- End contact of a four-cell AA battery bay in a toy: one touches a minus end, the other a plus end, and each passes a lead's current on.
- Datum: inner face of the bay's end wall, and the housing's top face. The cell's axis is 8.85 mm below the top.
- It drops in from above, over the wall, which is 1.8 mm thick and cut down there to 0.9 mm below the top. Behind the wall is a channel from 2.45 to 2.85 mm back, starting 5.5 mm down. A ledge faces downward 4 mm below the top, from 2.85 mm back.
- At the plus end, two shoulders about 6 mm apart stand 4.5 mm out from the wall. The contact must reach the cell's pip between them, but never a reversed cell's flat end.
- 1 A running, 2.4 A at most; AA cells vary in length by about a millimetre. The bay is 56.4 mm long between its end walls.
- A wire is soldered on below the housing, whose underside is 17.8 mm below its top.
- 40,000 a year, fitted without tools.

One strip has to be spring, clip and conductor, so I stamp it from 0.3 mm stainless spring steel and nickel plate it for contact and soldering.

It folds over the wall like a saddle. The leg behind is 9 mm wide and 16.4 mm long, a close fit in the 0.4 mm channel, so the cell's push can't rock it. A lance 2.6 mm wide, cut from the leg and turned out 5.5°, springs under the ledge and locks it.

The leaf in front is 5.4 mm wide to pass between the shoulders. It slopes out at 20° and its tip turns back, so a cell pushed down slides over it without catching. It is formed 6° further out than its working position. I expect about 2 N on the shortest cell and 8 N on the longest, to be tested. Even free, it stays behind the 4.5 mm shoulders, so a reversed cell makes no contact.

A tag with a 1.2 mm eye carries the wire clear below.

The part in OpenSCAD (millimetres):

```openscad
/*
Cell terminal.

z = 0 is the contact's own top, 0.1 mm below the housing's top face. y = 0 is the wall's inner face, and the cell lies toward -y.
The leaf is drawn in its working position, not as formed.
*/

$fn = 96;
eps = 0.1;

LID_H = 17;
STRIP = 0.3;
STRIP_R = 1.2;
LEAF_W = 5.4;
LEAF_SLOPE = 20;
LEAF_REACH = 3.3;
LEAF_DROP = 8.6;
LEAF_TIP = 2.5;
CONTACT_TOP = LID_H - 0.1;
LEG_BACK = 2.8;
LEG_W = 9;
LEG_L = 16.4;
LEDGE_Z = 13;
LANCE_W = 2.6;
LANCE_L = 7.5;
LANCE_TURN = 5.5;
LANCE_CUT = 0.8;
LANCE_TIP = LEDGE_Z - 0.15 - CONTACT_TOP;
TAG_W = 3.4;
TAG_L = 6.5;
TAG_EYE = 1.2;

back = LEG_BACK - STRIP / 2;
top = -STRIP / 2;
knee = [-LEAF_REACH, top - LEAF_DROP];
root = LANCE_TIP - LANCE_L;

// Middle of the strip in y and z: the leg behind the wall, the top, the leaf, and its tip turned back.
contact_path = [
    [back, -LEG_L],
    [back, top],
    [knee[0] + LEAF_DROP * tan(LEAF_SLOPE), top],
    knee,
    [knee[0] + LEAF_TIP * sin(LEAF_SLOPE), knee[1] - LEAF_TIP * cos(LEAF_SLOPE)]
];

function heading(path, i) =
    let (d = path[i + 1] - path[i]) atan2(d[1], d[0]);

function normal(a) = [-sin(a), cos(a)];

// One side of the strip, at a distance to the left of its path, with the bends rounded.
function strip_side(path, distance) =
    let (last = len(path) - 1, r = STRIP_R + STRIP / 2)
    [
        path[0] + distance * normal(heading(path, 0)),
        for (i = [1 : 1 : last - 1])
            let (
                a = heading(path, i - 1),
                turn = (heading(path, i) - a + 540) % 360 - 180,
                start = path[i] - r * tan(abs(turn) / 2) * [cos(a), sin(a)],
                steps = ceil($fn * abs(turn) / 360)
            )
            for (k = [0 : steps])
                let (n = normal(a + turn * k / steps))
                start + sign(turn) * r * (normal(a) - n) + distance * n,
        path[last] + distance * normal(heading(path, last - 1))
    ];

// Spring strip along a path in y and z.
module strip(path, width) {
    left = strip_side(path, STRIP / 2);
    right = strip_side(path, -STRIP / 2);
    rotate([90, 0, 90])
        linear_extrude(height = width, center = true)
            polygon(concat(right, [for (i = [len(left) - 1 : -1 : 0]) left[i]]));
}

module contact() {
    difference() {
        union() {
            strip(contact_path, LEAF_W);
            strip([[back, -LEG_L], [back, -STRIP_R - 3 * STRIP]], LEG_W);
        }
        translate([-LANCE_W / 2 - LANCE_CUT, back - 0.5, root - 0.5])
            cube([LANCE_W + 2 * LANCE_CUT, 1, LANCE_L + 0.5 + LANCE_CUT]);
    }
}

module lance() {
    strip([
        [back, root - 1],
        [back, root],
        [back + LANCE_L * sin(LANCE_TURN), root + LANCE_L * cos(LANCE_TURN)]
    ], LANCE_W);
}

// its solder tag stands clear of the housing
module tag() {
    difference() {
        strip([[back, -LEG_L - TAG_L], [back, -LEG_L + 1]], TAG_W);
        translate([0, back, TAG_W / 2 - LEG_L - TAG_L])
            rotate([90, 0, 0])
                cylinder(d = TAG_EYE, h = STRIP + 2 * eps, center = true);
    }
}

union() {
    contact();
    lance();
    tag();
}
```
